- Feels whether there is glass under a window robot. When the glass ends, it drops and clears a light beam.
- Datum: glass at z = 0, z away from it, all on one axis.
- Guide: a bore tapering from 12.6 mm at z = 3.7 to 12.1 mm at z = 19.3, closed there except for a 2.9 mm hole.
- Below the bore a ledge at z = 3.7 has an 11 mm opening.
- Light beam across the axis at z = 28.3. It must clear after a drop of 1 to 2 mm.
- Return spring: 6.6 mm outside, 5.8 mm inside, pressing on the bore's closed end. It gives 0.7 N at a length of 15.7 mm.
- It must rise 1.5 mm over bumps. After dropping over a bare edge it must ride back up by itself.
- Slides on wet, gritty glass at 68 mm/s.
- 150,000 a year.

One piece has to be slider, stop and light flag. Acetal slides well on wet glass and in its guide, and injection moulding suits 150,000 a year.

The nose is a 10.5 mm ball, 0.5 mm smaller than the opening. A 12 mm collar with its underside at z = 6.2 lands on the ledge after a drop of 2.5 mm. The glass edge then meets the ball 58° off its axis, since cos 58° = (5.25 − 2.5)/5.25, and can still lift it. A drop of 5.25 mm would put the edge square against the ball's side.

The spring sits in a 7.6 mm pocket down to z = 3.6, round a 4 mm stem. That stem ends at z = 17.8, so its shoulder stops the rise after 1.5 mm. A 2.5 mm pin goes on to z = 29.7 and leaves the beam after 1.4 mm.

The mould parts at the collar, so the ball has no seam. A flat on the collar keeps the gate mark off the guide.

CAD program (FreeCAD, mm):

```python
"""Plunger."""

import math
import FreeCAD as App
import Part
from FreeCAD import Vector

DRAFT = 1.0
RIB_DRAFT = 0.6
BALL_D, PLUNGER_DROP, PLUNGER_RISE, PLUNGER_TRIP, BEAM_Z = 10.5, 2.5, 1.5, 1.4, 2
SLEEVE_BORE = 12.5
NOSE_FLOOR = 3.7
EAR_UNDER = 19.3
EDGE_SWITCH_Z = 26.3
PLUNGER_SEAT = 3.6


def peg(d, z0, z1, draft=DRAFT):
    """A round post, d across at z0, narrowing by its draft toward z1."""
    height, base, axis = abs(z1 - z0), Vector(0, 0, z0), Vector(0, 0, z1 - z0)
    if not draft:
        return Part.makeCylinder(d / 2, height, base, axis)
    return Part.makeCone(d / 2, d / 2 - height * math.tan(math.radians(draft)), height, base, axis)


def flatted(d, flat, z0, z1):
    """A round of d with a flat on +x."""
    keep = Part.makeBox(d + flat, 2 * d, z1 - z0, Vector(-d, -d, z0))
    return peg(d, z0, z1, 0).common(keep)


COLLAR_Z, COLLAR_FLAT = NOSE_FLOOR + PLUNGER_DROP, 5.4

ball = Part.makeSphere(BALL_D / 2, Vector(0, 0, BALL_D / 2), Vector(0, 0, 1), -90, 0, 360)
neck = peg(BALL_D, BALL_D / 2, COLLAR_Z, 0)
# The flat on the collar keeps the gate's vestige 0.8 off the sleeve
collar = flatted(SLEEVE_BORE - 0.5, COLLAR_FLAT, COLLAR_Z, COLLAR_Z + 2.5)
plunger = ball.fuse(neck).fuse(collar)
plunger = plunger.cut(peg(7.6, COLLAR_Z + 2.5, PLUNGER_SEAT, DRAFT))
plunger = plunger.fuse(peg(4, PLUNGER_SEAT, EAR_UNDER - PLUNGER_RISE, RIB_DRAFT))
# The stem leaves the beam 1.4 down. At its stop the ball meets the glass's edge 58 degrees off its axis, and is lifted again on backing off
plunger = plunger.fuse(peg(2.5, EAR_UNDER - PLUNGER_RISE, EDGE_SWITCH_Z + BEAM_Z + PLUNGER_TRIP, RIB_DRAFT))

result = plunger.removeSplitter()
Part.show(result)
```
